Each of a quadcopter's four arms carries a rotor that lifts 7 N with 0.09 N m of torque, and houses its speed controller, a board of 39 × 16.3 × 1.2 mm; 8,000 are needed a year, for outdoor use and crashes. In mm from the rotor's axis, x toward the body and z up from the ground, the motor's 25 mm base with a 9 mm centre bore sits at z = 31 on four M3 screws from below, at 45° on circles of 16 and 19, and its 27.4 mm bell turns above z = 36.2. The motor plugs into a socket 9.2 wide, from x = 10 to 16.2 and up to z = 35.4. The frame's socket takes x = 59 to 81, 20.2 wide and up to z = 40.1 at its mouth, 19.8 and 39.9 at its end, with M3 screws from below at x = 64.5 and 71.5; a 13 × 4.4 plug leaves the end at z = 35, a strip closes the underside at z = 30, and the foot enters with a 29 mm spigot from z = 27.4 and a screw on the axis from z = 13.

A housing with this many seats, at 8,000 a year, is injection moulded, and polycarbonate is chosen because it bends before it breaks in a crash.

The arm is a channel open below, 20 mm wide and 10 mm deep, with a roof and sides of 1.5 to 1.7 mm that thicken toward the pod. Its inside is 16.6 mm wide, just over the board's 16.3, and short ribs hold the board down. At the root the moment is 7 × 59 = 413 N mm. The shell alone has about 520 mm⁴, so the stress is 413 × 6.9 / 520 = 5.5 MPa, even without the strip.

The pod's bore is 29 mm, 0.8 mm clear of the bell. A pilot 8.9 mm across centres the motor on a floor 2.4 mm thick. The floor's screw holes are sized for metal sleeves, which carry the preload past the plastic. Outside, the pod narrows upward by 1° to leave the upper half of the mould. Where its wall closes the channel, the same lean would lock the lower core by 0.15 mm over 8.3 mm of height. So that face widens upward by 1° instead, from nothing at z = 30 to 0.3 mm beyond the round pod at the roof, and the wall there is an even 1.9 mm thick.

At the root, one boss holds two inserts for the frame's screws, so arms can be changed often. A post under the pod takes the foot's screw.

The model, in build123d:

```python
"""Arm."""

import math
from build123d import *

DRAFT = 1
WALL = 1.5
SIDE = Plane.YZ
POD_R, POD_BORE_R, POD_Z = 16.4, 14.5, (27.4, 43.7)
POD_FLOOR = (28.6, 31)
ARM_BOTTOM, ARM_SPLIT, ARM_TOP = 28, 30, 40
ARM_ROOT = 59
ARM_END = 81
TENON_TAPER = 0.22
ARM_ROWS = [(8, 12.6, 40.6), (15, 11, 40.2), (24, 10.1, ARM_TOP), (36, 9.8, 39.8), (48, 9.8, 39.8), (ARM_ROOT, 10, ARM_TOP)]
ARM_TOP_R, ARM_BOTTOM_R = 2.5, 1.7
CHANNEL_HALF = 8.3
CHANNEL_TOP = 38.3
ARM_SCREWS = [(64.5, 0), (71.5, 0)]
LIMITER_D = 4.2
LIMITER_LENGTH = 2.4
LIMITER_FLANGE = (6.4, 0.5)
LEAD_WINDOW = ((9.8, 19), (-4.8, 4.8), (26, 35.5))
FOOT_SHELF = (11.5, 13)
ESC_X, ESC_WIDTH, ESC_Z, ESC_THICK = (19.5, 58.5), 16.3, 31.4, 1.2
PLUG_Z = 35
PLUG_NOSE = (13, 4.4)
PLUG_BACK = 75.7
PLUG_FLOAT = 0.35
BEARING_D = 9
MOTOR_HOLES = [(r * math.cos(math.radians(a)), r * math.sin(math.radians(a))) for r, a in ((8, 45), (9.5, 135), (8, 225), (9.5, 315))]
RIB = 1.2


def block(x, y, z, draft=DRAFT, r=0):
    """A rib, pad or window: x and y hold at its root z[0], and it narrows toward z[1]."""
    wires = []
    for level, less in ((z[0], 0), (z[1], abs(z[1] - z[0]) * math.tan(math.radians(draft)))):
        wire = Wire.make_polygon([(x[i] + (less, -less)[i], y[j] + (less, -less)[j], level) for i, j in ((0, 0), (1, 0), (1, 1), (0, 1))])
        wires.append(wire.fillet_2d(r - less, wire.vertices()) if r else wire)
    return Solid.make_loft(wires, ruled=True)


def pin(at, d, z, draft=DRAFT):
    """A boss or a hole: d holds at its root z[0], and it narrows toward z[1]."""
    height, plane = abs(z[1] - z[0]), Plane((*at, z[0]), z_dir=(0, 0, z[1] - z[0]))
    if not draft:
        return Solid.make_cylinder(d / 2, height, plane)
    return Solid.make_cone(d / 2, d / 2 - height * math.tan(math.radians(draft)), height, plane)


def about(middle, size):
    return middle - size / 2, middle + size / 2


def arm_section(x, half, top, bottom=ARM_SPLIT):
    """A section across the arm: widest at the split between shell and strip, drafted and rounded above and below it."""
    lean = math.tan(math.radians(DRAFT))
    upper = [(half - (top - ARM_SPLIT) * lean, top)] if top > ARM_SPLIT else []
    lower = [(half - (ARM_SPLIT - bottom) * lean, bottom)] if bottom < ARM_SPLIT else []
    right = lower + [(half, ARM_SPLIT)] + upper
    with BuildSketch(SIDE.offset(x)) as section:
        Polygon(*right, *[(-y, z) for y, z in right[::-1]], align=None)
        if upper:
            fillet(section.vertices().group_by(Axis.Y)[-1], ARM_TOP_R)
        if lower:
            fillet(section.vertices().group_by(Axis.Y)[0], ARM_BOTTOM_R)
    return section.sketch


def tenon_section(x, upper):
    """A section of the shell or the strip at the arm's tapered root."""
    less = TENON_TAPER * (x - ARM_ROOT) / (ARM_END - ARM_ROOT)
    return arm_section(x, ARM_ROWS[-1][1] - less, *((ARM_TOP - less, ARM_SPLIT) if upper else (ARM_SPLIT, ARM_BOTTOM)))


def insert_hole(at, d, z):
    """A drafted hole for a heat-set insert of thread d."""
    return pin(at, d + 1.04, z, 0.6)


def plug_notch():
    return block((ARM_END - WALL - 0.5, ARM_END + 1), about(0, PLUG_NOSE[0] + 2 * PLUG_FLOAT + 0.15), (ARM_SPLIT, PLUG_Z + PLUG_NOSE[1] / 2 + PLUG_FLOAT), 0.6)


def limiter_room(at, z):
    """The hole that grips the knurl of a compression limiter whose flange lies at z, and the flange's recess."""
    return [pin(at, LIMITER_D - 0.04, (z, z + LIMITER_LENGTH + 0.5), 0), pin(at, LIMITER_FLANGE[0] + 0.2, (z - 0.3, z + LIMITER_FLANGE[1]), 0)]


def lead_window():
    return block(*LEAD_WINDOW, r=2)


def root_boss(z, more=0):
    """The boss for an arm's two inserts, which reaches through the strip."""
    return block((ARM_SCREWS[0][0] - 3.5 - more, ARM_SCREWS[1][0] + 3.5 + more), about(0, 7 + 2 * more), z, 0.6, r=3.4)


lean = math.tan(math.radians(DRAFT))
end_wall = ARM_END - WALL
with BuildPart() as arm:
    loft([arm_section(*row) for row in ARM_ROWS])
    loft([tenon_section(x, upper=True) for x in (ARM_ROOT, ARM_END)], ruled=True)
    chamfer([e for e in arm.faces().sort_by(Axis.X)[-1].edges() if e.center().Z > ARM_SPLIT + 1], 0.5)
    # The channel's core draws downward, so the pod's wall widens upward where it closes the channel
    add(block((0, end_wall), about(0, 2 * CHANNEL_HALF), (ARM_SPLIT, CHANNEL_TOP), 0.6) - pin((0, 0), 2 * POD_R, (ARM_SPLIT, CHANNEL_TOP + 1), -DRAFT), mode=Mode.SUBTRACT)
    # The pod
    with BuildSketch(Plane.XZ) as pod:
        Polygon((0, POD_Z[0]), (POD_R - 0.2, POD_Z[0]), (POD_R, ARM_SPLIT), (POD_R - (POD_Z[1] - ARM_SPLIT) * lean, POD_Z[1]), (0, POD_Z[1]), align=None)
        fillet(pod.vertices().group_by(Axis.Y)[-1].sort_by(Axis.X)[-1], 1)
    revolve(axis=Axis.Z)
    add(pin((0, 0), 2 * POD_BORE_R, (POD_FLOOR[1], POD_Z[1] + 1), -DRAFT), mode=Mode.SUBTRACT)
    # Motor pilot, foot seat and foot boss, screw holes, window for the motor's socket
    add(pin((0, 0), 2 * POD_BORE_R + 0.2, (POD_Z[0], POD_FLOOR[0]), 3), mode=Mode.SUBTRACT)
    add([pin((0, 0), BEARING_D - 0.1, (POD_FLOOR[1], POD_FLOOR[1] + 0.7), 10), pin((0, 0), 5.6, (POD_FLOOR[0], FOOT_SHELF[1]))])
    add([pin((0, 0), 6, (POD_FLOOR[1] + 1, POD_FLOOR[1] - 0.5)), pin((0, 0), 2.8, (POD_FLOOR[1], 22)), pin((0, 0), 1.9, (FOOT_SHELF[1], 23), 0.6)], mode=Mode.SUBTRACT)
    add([room for at in MOTOR_HOLES for room in limiter_room(at, POD_FLOOR[0])], mode=Mode.SUBTRACT)
    add(lead_window(), mode=Mode.SUBTRACT)
    # Screw boss, the plug's notch, back stop and key, ribs over the speed controller
    add(root_boss((CHANNEL_TOP + 0.5, ARM_BOTTOM)))
    add(block((ARM_SCREWS[1][0], PLUG_BACK), about(0, RIB + 0.2), (CHANNEL_TOP + 0.5, PLUG_Z - 2), 0.6))
    add(block((PLUG_BACK - 0.5, end_wall + 0.5), about(0, RIB), (CHANNEL_TOP + 0.5, PLUG_Z + PLUG_NOSE[1] / 2 + 0.15), 0.6))
    add([insert_hole(at, 3, (ARM_BOTTOM, ARM_BOTTOM + 9)) for at in ARM_SCREWS], mode=Mode.SUBTRACT)
    add(plug_notch(), mode=Mode.SUBTRACT)
    for s in (-1, 1):
        edge = sorted((s * (ESC_WIDTH / 2 - 0.8), s * (CHANNEL_HALF + 0.5)))
        add([block(about(x, RIB + 0.2), edge, (CHANNEL_TOP + 0.3, ESC_Z + ESC_THICK + 0.15), 0.6) for x in (ESC_X[0] + 16, ESC_X[1] - 9)])
        add([block(about(x, RIB + 0.2), edge, (CHANNEL_TOP + 0.3, ESC_Z + 0.1), 0.6) for x in (ESC_X[0] - 0.8, ESC_X[1] + 0.8)])

result = arm.part
```
